In a robot's torso this piece ties the left edge of a touch screen to an upright mast, and carries a loudspeaker pod. 100 a year.

Datum: the mast's outer side face, on its slot's centre line, level with the pod's axis. "Out" means away from the robot's middle.
- The mast is 30 x 30 mm profile with a slot for M5 nuts. It ends 78 mm up and 15 mm behind the line.
- The screen's back plate leans back by 12°. Its fixing points, for M4 screws, are 18.5 mm out: one 249 mm forward and 60 mm down, the other 216 mm forward and 96 mm up.
- The pod stands on this part's outer side, with M4 screws 57 and 153 mm forward, driven from outside. Nothing can be held behind.
- Load: a 90 N push on the screen, all on this side.
- The torso's skin comes no nearer than 40 mm out.

The push runs back toward the mast, so a plate standing on edge takes it in its own plane. 2 mm 5052 is enough, cut by laser and bent once.

The web lies against the mast and runs forward to the screen. There a flange turns outward to 26 mm from the mast's face, well inside the skin. The web's front edge is cut on the slant, so the flange leans back by 12° and lies flat on the screen's plate. It's 190 mm long and covers both fixing points.

The flange is the weak place. At worst one screw takes all 90 N, 16.5 mm from the web: 1,485 N·mm over a strip about 35 mm long gives 64 MPa, against a yield of about 190.

Two 5.5 mm holes, 120 mm apart, take M5 screws into the mast's slot. For the pod, two 5.4 mm holes hold M4 clinch nuts, since no spanner reaches behind. The flange's holes are 5 mm, to allow for bending tolerance.

The model, in FreeCAD:

```python
"""Side plate left. X points right as one faces the screen, Y to the back, Z up; the brief's datum is at (-70, 105, 822)."""

import math

import FreeCAD as App
import Part
from FreeCAD import Vector

RIGHT = Vector(1, 0, 0)


def both(size):
    return -size, size


CLEAR = {3: 3.4, 4: 4.5, 5: 5.5, 6: 6.6, 8: 9.0}
CLINCH = {3: 4.2, 4: 5.4}  # holes for self-clinching nuts
SCREEN_TILT, SCREEN_Y, SCREEN_Z = 12, 141, 853
SCREEN = App.Placement(Vector(0, -SCREEN_Y, SCREEN_Z), App.Rotation(RIGHT, 90 - SCREEN_TILT))  # the glass
SCREEN_CASE = (166, 274, 14)
POD_Z = 822
PROFILE = 30
BRACKET_T = 2
MAST_X, MAST_Y, MAST_TOP = 55, 105, 900
MAST_BACK = MAST_Y + PROFILE / 2
MAST_SIDE = MAST_X + PROFILE / 2
SIDE_SCREW_Z = (760, 880)
POD_EARS = both(48)
SCREEN_SCREWS = [(x, y) for x in both(88.5) for y in (-90, 70)]


def bent(side, edge, depth, thickness, width):
    """A bent strip, centred on the XZ plane; the inside radius is one thickness."""
    inner, outer = thickness, 2 * thickness
    x, z = side + outer, -outer  # centre of the bend
    diagonal = math.sqrt(0.5)

    def point(px, pz):
        return Vector(px, -width / 2, pz)

    section = Part.Wire([
        Part.makeLine(point(side, -depth), point(side, z)),
        Part.Arc(point(side, z), point(x - outer * diagonal, z + outer * diagonal), point(x, 0)).toShape(),
        Part.makeLine(point(x, 0), point(edge, 0)),
        Part.makeLine(point(edge, 0), point(edge, -thickness)),
        Part.makeLine(point(edge, -thickness), point(x, -thickness)),
        Part.Arc(point(x, -thickness), point(x - inner * diagonal, z + inner * diagonal), point(side + thickness, z)).toShape(),
        Part.makeLine(point(side + thickness, z), point(side + thickness, -depth)),
        Part.makeLine(point(side + thickness, -depth), point(side, -depth)),
    ])
    return Part.Face(section).extrude(Vector(0, width, 0))


def make_side_plate_right():
    flange = SCREEN * App.Placement(Vector(0, 0, -SCREEN_CASE[2] - BRACKET_T), App.Rotation())
    plate = bent(MAST_SIDE, 96, 300, BRACKET_T, 400).transformed(flange.toMatrix())
    low, high = [[flange.multVec(Vector(0, v, w)) for w in (5, -30)] for v in (-105, 85)]
    points = low + [Vector(0, MAST_BACK, 742), Vector(0, MAST_BACK, MAST_TOP)] + high[::-1]
    outline = Part.Face(Part.makePolygon(points + points[:1]))
    plate = plate.common(outline.extrude(RIGHT * 100))
    holes = [Part.makeCylinder(CLEAR[5] / 2, BRACKET_T, Vector(MAST_SIDE, MAST_Y, z), RIGHT) for z in SIDE_SCREW_Z]
    holes += [Part.makeCylinder(CLINCH[4] / 2, BRACKET_T, Vector(MAST_SIDE, y, POD_Z), RIGHT) for y in POD_EARS]
    for x, y in SCREEN_SCREWS[2:]:
        hole = Part.makeCylinder(5 / 2, BRACKET_T, Vector(x, y, -BRACKET_T))
        holes.append(hole.transformed(flange.toMatrix()))
    return plate.cut(holes)


result = make_side_plate_right().mirror(Vector(0, 0, 0), RIGHT)
Part.show(result)
```
